Design the housing of a double-acting stopper cylinder, 5,000 a year. Heights run from its base.

- A 40 mm piston enters from below.
- A collar, M38 x 1.5 with a 35 mm pilot, seats at 86 mm under a 44 mm head and reaches down to 62 mm. Its O-ring seals in a 35 mm bore at 64.8 mm, and an M4 set screw meets it at 70.5 mm.
- A plug closes the base, its inner face at 7.9 mm. Its O-ring seals on 41 mm, and a 0.79 mm spiral ring for a 42 mm bore holds it from 1.71 mm up.
- Two G1/8 ports face one side.
- Four M5 bolts pass through on a 40 mm square.
- Magnetic switches clamp with 5 x 1.6 mm square nuts.

Room is 60 x 65 mm. Unoiled air reaches 1.0 MPa, 1.5 MPa at proof. The collar presses its seat with 16 kN, and blows add 144 N m.

Barrel, bolt lobes, port rib and switch slot all run lengthwise, so one extrusion in 6063-T6 gives them. It is sawn to 86 mm, bored, drilled, tapped, honed and hard anodised for dry air.

The barrel is 48 mm across, 4 mm thick round the bore and 3 mm behind the switch slot. The rib stands 6 mm proud, so a port hole 10.4 mm deep still leaves 1.1 mm to the plug's seat. Drill it short and mill its bottom flat: the point of a common 118° drill, 2.6 mm long, would break through. The base steps from 42 to 41 to 40 mm through cones 1.5 mm long, which squeeze the seals in gradually.

At the top, the 38 mm thread leaves a seat 2.7 mm wide. It carries 46 MPa from tightening and up to 42 MPa more from a blow, against a yield of about 170 MPa.

The 3 mm airways sit 1.5 mm nearer the middle than their ports, clear of plug and collar. The slot is 6 mm wide behind a 3.5 mm mouth, for the square nut.

The model, in build123d:

```python
"""Body."""

from math import radians, sqrt, tan
from build123d import *

BORE = 40  # H8
EDGE = 0.3
SEAL_LEAD = 1.5  # length of a cone that a seal passes, 0.5 deep
BODY_W, BODY_H = 52, 86
OVER_CORNERS = 69
BARREL_D = 48
LOBE_FROM, LOBE_FLANK = 16, 30  # where a lobe's flat begins, and the slope of its flank
LOBE_R, VALLEY_R = 1.5, 2
RIB_W, RIB_H, RIB_R, RIB_ROOT_R = 17, 6, 1, 3
RIB_FACE = BODY_W / 2 + RIB_H
RIB_FOOT = 24.5  # from the axis to the flat valleys beside the rib
RAIL_W, RAIL_R = 8.8, 0.4
SLOT_MOUTH = 3.5
SLOT_W, SLOT_DEPTH, SLOT_LIP = 6, 3, 1.1  # takes a switch's DIN 562 M2.5 square nut, 5 x 1.6
BOLT_SQUARE, BOLT_HOLE = 40, 5.5
COUNTERBORE_D, COUNTERBORE_DEPTH = 9, 7
PORT_D = 9.728
PORT_DRILL = 8.8
PORT_THREAD, PORT_DEPTH = 7.4, 10.4  # full thread and hole, for ISO 16030 pneumatic studs
TAP_LEAD = 1.6  # of a bottoming tap, form E, beyond the full thread
PORT_TAPPED = PORT_THREAD + TAP_LEAD
PORT_Z = (8, 60.5)
AIRWAY_D, AIRWAY_SHIFT = 3, 1.5  # set toward the middle, clear of plug and collar
AIRWAY_Z = (PORT_Z[0] + AIRWAY_SHIFT, PORT_Z[1] - AIRWAY_SHIFT)
SCREW_D = 4
SCREW_Z = 70.5
THREAD_D, THREAD_PITCH, THREAD_DEPTH = 38, 1.5, 13
THREAD_CORE = THREAD_D - THREAD_PITCH
PILOT_D, PILOT_TOP, GASKET_LEAD = 35, 66.5, 2.2
MOUTH_D, MOUTH_TOP, PLUG_SEAT_D, PLUG_SEAT_TOP = 42, 2.6, 41, 11.2
CLIP_T = 0.79
CLIP_GROOVE_D = 43.5
CLIP_GROOVE_W = 1
PLUG_Z = 2.5
CLIP_Z = PLUG_Z - CLIP_T
SPIGOT_L = 24
BORE_TOP = BODY_H - SPIGOT_L
CORNER_CUT = BODY_W - OVER_CORNERS / sqrt(2)


def half_section(*corners):
    """The half section of a round piece about Z, from its corners as (diameter, z)."""
    with BuildSketch(Plane.XZ) as section:
        with BuildLine():
            Polyline([(d / 2, z) for d, z in corners], close=True)
        make_face()
    return section.sketch


def groove(inner_d, outer_d, z, width):
    """The half section of a square groove that begins at z."""
    return half_section((inner_d, z), (outer_d, z), (outer_d, z + width), (inner_d, z + width))


def rims(part, *places):
    """The circular edges about Z at the given (diameter, z)."""
    circles = part.edges().filter_by(GeomType.CIRCLE)
    return [e for e in circles for d, z in places if abs(e.radius - d / 2) < 1e-4 and (e.arc_center - Vector(0, 0, z)).length < 1e-4]


def corner_square():
    """The square that bounds the lobes, with its corners cut off and blended."""
    with BuildSketch() as square:
        Rectangle(BODY_W, BODY_W)
        chamfer(square.vertices(), CORNER_CUT)
        fillet(square.vertices(), LOBE_R)
    return square.sketch


def body_profile():
    """The outline of the extrusion: barrel, four bolt lobes, port rib and switch rail."""
    side = BODY_W / 2
    root = LOBE_FROM - (side - LOBE_FROM) * tan(radians(LOBE_FLANK))

    def on_barrel(v):
        return abs(Vector(v).length - BARREL_D / 2) < 1e-4

    def in_valley(v):
        return abs(v.Y + RIB_FOOT) < 1e-4

    def off_middle(v):
        return min(abs(v.X), abs(v.Y))

    with BuildSketch() as profile:
        with PolarLocations(0, 4):
            Polygon((LOBE_FROM, root), (side, LOBE_FROM), (side, side), (LOBE_FROM, side), (root, LOBE_FROM), align=None)
        add(corner_square(), mode=Mode.INTERSECT)
        Circle(BARREL_D / 2)
        Rectangle(2 * LOBE_FROM, RIB_FOOT, align=(Align.CENTER, Align.MAX))
        Rectangle(RIB_W, RIB_FACE, align=(Align.CENTER, Align.MAX))
        fillet([v for v in profile.vertices() if abs(off_middle(v) - LOBE_FROM) < 1e-4], LOBE_R)
        fillet([v for v in profile.vertices() if on_barrel(v) and off_middle(v) > RAIL_W / 2], VALLEY_R)
        fillet([v for v in profile.vertices() if in_valley(v) and abs(v.X) > RIB_W / 2 + 1e-4], RIB_R)
        fillet([v for v in profile.vertices() if in_valley(v) and abs(v.X) < RIB_W / 2 + 1e-4], RIB_ROOT_R)
        fillet(profile.vertices().group_by(Axis.Y)[0], RIB_R)
        with Locations((-side, 0)):
            inward = (Align.MIN, Align.CENTER)
            Rectangle(SLOT_DEPTH, RAIL_W, align=inward)
            Rectangle(SLOT_DEPTH, SLOT_MOUTH, align=inward, mode=Mode.SUBTRACT)
            with Locations((SLOT_LIP, 0)):
                Rectangle(SLOT_DEPTH - SLOT_LIP, SLOT_W, align=inward, mode=Mode.SUBTRACT)
        fillet([v for v in profile.vertices() if v.X < 0 and off_middle(v) < RAIL_W / 2 + 1e-4], RAIL_R)
    return profile.sketch


with BuildPart() as body:
    extrude(body_profile(), amount=BODY_H)
    # From the base: mouth, plug seat and bore, with a lead-in cone before each of the last two
    revolve(half_section(
        (0, 0), (MOUTH_D, 0), (MOUTH_D, MOUTH_TOP), (PLUG_SEAT_D, MOUTH_TOP + SEAL_LEAD), (PLUG_SEAT_D, PLUG_SEAT_TOP),
        (BORE, PLUG_SEAT_TOP + SEAL_LEAD), (BORE, BORE_TOP), (0, BORE_TOP),
    ), Axis.Z, mode=Mode.SUBTRACT)
    revolve(groove(BORE, CLIP_GROOVE_D, CLIP_Z, CLIP_GROOVE_W), Axis.Z, mode=Mode.SUBTRACT)
    # From the top: the collar's thread, the gasket's lead-in cone and the pilot
    revolve(half_section(
        (0, BODY_H), (THREAD_D, BODY_H), (THREAD_D, BODY_H - THREAD_DEPTH), (THREAD_CORE, BODY_H - THREAD_DEPTH),
        (THREAD_CORE, PILOT_TOP + GASKET_LEAD), (PILOT_D, PILOT_TOP), (PILOT_D, BORE_TOP), (0, BORE_TOP),
    ), Axis.Z, mode=Mode.SUBTRACT)
    chamfer(rims(body, (MOUTH_D, 0), (PILOT_D, BORE_TOP), (THREAD_D, BODY_H)), EDGE)
    # Bolt holes
    for end in (Plane.XY.offset(BODY_H), Plane.YX):
        with Locations(end), GridLocations(BOLT_SQUARE, BOLT_SQUARE, 2, 2):
            Hole(BOLT_HOLE / 2, BODY_H / 2)
            CounterSinkHole(COUNTERBORE_D / 2, COUNTERBORE_D / 2 + EDGE, COUNTERBORE_DEPTH, 90)
    # Ports, airways and the set screw's hole
    with Locations(Plane.XZ.offset(RIB_FACE)):
        with Locations([(0, z) for z in PORT_Z]):
            Hole(PORT_DRILL / 2, PORT_DEPTH)
            CounterSinkHole(PORT_D / 2, PORT_D / 2 + EDGE, PORT_TAPPED, 90)
        with Locations([(0, z) for z in AIRWAY_Z]):
            Hole(AIRWAY_D / 2, RIB_FACE)
        with Locations((0, SCREW_Z)):
            Hole(SCREW_D / 2, RIB_FACE)

result = body.part
```
